- Drives a drone's rangefinder turret from a small gearmotor, back and forth all through the flight.
- Datum: the gearmotor's front face, z 0.
- Shaft: 2 mm across, flat 0.5 mm from its centre, ending at z 3.
- Mating wheel: acetal, 28 teeth, module 0.5, 20° pressure angle, profile shift −0.3, from z 1.2 to 3.8; its axis is 10 mm away.
- A fixed cover lies above, from about z 4.5.
- Peak torque at the wheel is 20 mN m.
- It runs dry and should be quiet; 50,000 a year.

The centre distance gives the tooth count: 10 mm at module 0.5 means 40 teeth in the pair, so 12 here and a reduction of 2.33. Twelve standard teeth would be undercut. That needs a shift of at least (17 − 12) / 17 = 0.29, and +0.3 also matches the wheel's −0.3, so the centre distance stays standard.

The peak torque here is 20 / 2.33 = 8.6 mN m, or 2.9 N at the 3 mm pitch radius. That is little for teeth as wide as the wheel's 2.6 mm. Teeth on both gears are thinned slightly for 0.16 mm of backlash in the pair.

I choose unfilled PA6, since nylon on acetal runs dry better than acetal on itself. The gear is moulded, with its gate on a face, clear of the teeth.

The D-bore is 0.04 mm tight on the shaft and its flat carries the torque. If the pinion ever creeps up, the cover stops it while the shaft is still inside.

CAD program (CadQuery, mm):

```python
"""Pan pinion. Here z = 0 is its lower face, which sits 1.2 above the gearmotor's front face."""

from math import acos, cos, pi, radians, sin, sqrt, tan
import cadquery as cq

OUTPUT_D = 2
OUTPUT_FLAT = 0.5
MODULE_M = 0.5
PINION_TEETH = 12
GEAR_WIDE = 2.6


def d_shaft(d, flat, z0, z1):
    x = sqrt((d / 2) ** 2 - flat**2)
    return (
        cq.Workplane("XY", origin=(0, 0, z0))
        .moveTo(-x, flat)
        .threePointArc((0, -d / 2), (x, flat))
        .close()
        .extrude(z1 - z0)
    )


def gear_outline(teeth, shift, phase):
    """Involute teeth, 20 degrees, with 0.16 of backlash in the pair."""
    pitch, pressure = MODULE_M * teeth / 2, radians(20)
    base, tip, root = pitch * cos(pressure), pitch + MODULE_M * (1 + shift), pitch - MODULE_M * (1.25 - shift)

    def involute(r):
        angle = acos(min(base / r, 1))
        return tan(angle) - angle

    def half(r):
        thickness = MODULE_M * (pi / 2 + 2 * shift * tan(pressure)) - 0.08
        return thickness / (2 * pitch) + involute(pitch) - involute(r)

    def polar(r, a):
        return (r * cos(a), r * sin(a))

    radii = [root + (tip - root) * k / 5 for k in range(6)]
    outline = cq.Workplane("XY").moveTo(*polar(root, 2 * pi * phase / teeth - half(root)))
    for k in range(teeth):
        a = 2 * pi * (k + phase) / teeth
        rising, falling = ([polar(r, a + s * half(r)) for r in radii] for s in (-1, 1))
        outline = (
            outline.spline(rising[1:], includeCurrent=True)
            .threePointArc(polar(tip, a), falling[-1])
            .spline(falling[-2::-1], includeCurrent=True)
            .threePointArc(polar(root, a + pi / teeth), polar(root, a + 2 * pi / teeth - half(root)))
        )
    return outline.close()


pinion = gear_outline(PINION_TEETH, 0.3, 0).extrude(GEAR_WIDE)
pinion = pinion.cut(d_shaft(OUTPUT_D - 0.04, OUTPUT_FLAT - 0.02, 0, GEAR_WIDE))

result = pinion
```
